A vacuum pump breathes out through a strip of stainless spring steel, 82 x 16 x 0.2 mm, that lies on a flat seat and covers a 10 mm port 32 mm to each side of its middle. Both ends lift up to 48 times a second, under oil at about 70 °C. Something above the strip must limit the lift, so that its tips rise no more than 3 mm, and must clamp it with two M4 screws placed 6 mm either side of the middle. A cover leaves 30 mm of width and 20 mm of height. 3,000 a year.

The stop has to clamp the middle flat and leave both ends free to rise by a set amount. One bent strip does both. It is 304 stainless, 1.5 mm thick against the reed's 0.2, laser cut and bent on a brake, and covers the reed's full 82 x 16 mm.

The middle 26 mm is flat. Beyond it each end rises at 5°, which lets the tip lift 2.4 mm and the reed over the port's centre 1.7 mm. The opening round a port is then about 52 mm², against 79 mm² in the port itself: some throttling, in return for a gentler bend. As a strip pushed up over the port, 19 mm from the bend, until its tip meets the stop, the reed sees about 230 MPa. It sees more where it wraps the bend, so its life needs testing. The 4.5 mm holes end nearly 5 mm from the bends and stay round.

The model, in CadQuery:

```python
"""Reed stop."""

import math
import cadquery as cq

REED_SCREW = 6
REED_CLAMP = 13
REED = (82, 16)
STOP_T = 1.5
REED_LIFT = 5


def tan(degrees):
    return math.tan(math.radians(degrees))


STOP_TIP = STOP_T / 2 + (REED[0] / 2 - REED_CLAMP) * tan(REED_LIFT)

# Half a thickness, square to the lifted end
END_X = STOP_T / 2 * math.sin(math.radians(REED_LIFT))
END_Z = STOP_T / 2 * math.cos(math.radians(REED_LIFT))

# Bend axis, for an inner radius of one thickness
BEND_X = REED_CLAMP - 1.5 * STOP_T * tan(REED_LIFT / 2)
BEND_Z = 2 * STOP_T


def bend(radius, degrees):
    """Point (x, z) on the bend, at an angle from its flat end."""
    angle = math.radians(degrees)
    return (BEND_X + radius * math.sin(angle), BEND_Z - radius * math.cos(angle))


# Half of the bent sheet, mirrored to the other end
stop = (
    cq.Workplane("XZ")
    .moveTo(0, 0)
    .lineTo(*bend(2 * STOP_T, 0))
    .threePointArc(bend(2 * STOP_T, REED_LIFT / 2), bend(2 * STOP_T, REED_LIFT))
    .lineTo(REED[0] / 2 + END_X, STOP_TIP - END_Z)
    .lineTo(REED[0] / 2 - END_X, STOP_TIP + END_Z)
    .lineTo(*bend(STOP_T, REED_LIFT))
    .threePointArc(bend(STOP_T, REED_LIFT / 2), bend(STOP_T, 0))
    .lineTo(0, STOP_T)
    .close()
    .extrude(REED[1] / 2, both=True)
    .mirror("YZ", union=True)
)

stop = (
    stop.copyWorkplane(cq.Workplane("XY", origin=(0, 0, STOP_T)))
    .rarray(2 * REED_SCREW, 1, 2, 1)
    .hole(4.5)
)

result = stop
```
